- Seals a plastic cap on a cast robot joint against dust and splashing water, to IP54.
- Both rims come from barrels of Ø120, cut by a plane tilted 27° from square to the axis.
- The casting's wall is 4 mm there, and the cap's is 2.5 mm.
- Three M3 screws pull the cap onto fixed posts, which leaves a gap of 2 mm between the rims, measured square to them.
- The seal must stay put while the cap is off, and must not show at the outside.
- Cast and moulded faces may be uneven by a few tenths.
- 1,800 a year.

A barrel cut at 27° has an elliptical rim, longer by 1 / cos 27° = 1.12 one way. The seal is therefore a flat elliptical ring, 133.8 × 119.2 mm outside, which lies 0.4 mm inside the barrel's edge. That keeps it from standing out, but doesn't hide it: the gap is open, and the foam shows in it as a line 2 mm wide all round. The cap's designer is therefore asked for a lip round the barrel, 1.5 mm thick and 0.5 mm clear of the casting, that reaches 3.5 mm past the cap's rim along the axis. This covers the gap, which is 2 / cos 27° = 2.2 mm that way, and 1.3 mm of the casting. The cap narrows toward its top, so where the slanted rim is highest, its side lies 1.3 mm inside the lip. A ledge 1.5 mm high, all round the cap's rim, must join the two. The seal lies inside the lip and needs no other shape for it.

Posts set the gap, so the screws can't crush the seal, and the material only has to fill 2 mm. Foam 3 mm thick is squeezed by a third, which takes up the uneven faces with little force on a thin cap. The strip is 3.4 mm wide at its narrowest and covers nearly the whole of the casting's wall, to which it sticks by its own adhesive.

A flat outline in soft sheet is a job for a steel-rule die. It is cheap to make and quick enough for this number.

The model, in CadQuery:

```python
"""Large gasket."""

import math
import cadquery as cq

GASKET_FREE = 3
body_d, rim_tilt = 120, 27

stretch = 1 / math.cos(math.radians(rim_tilt))
outer_r, inner_r = body_d / 2 - 0.4, body_d / 2 - 3.8

result = (
    cq.Workplane("XY")
    .ellipse(outer_r * stretch, outer_r)
    .ellipse(inner_r * stretch, inner_r)
    .extrude(GASKET_FREE)
)
```
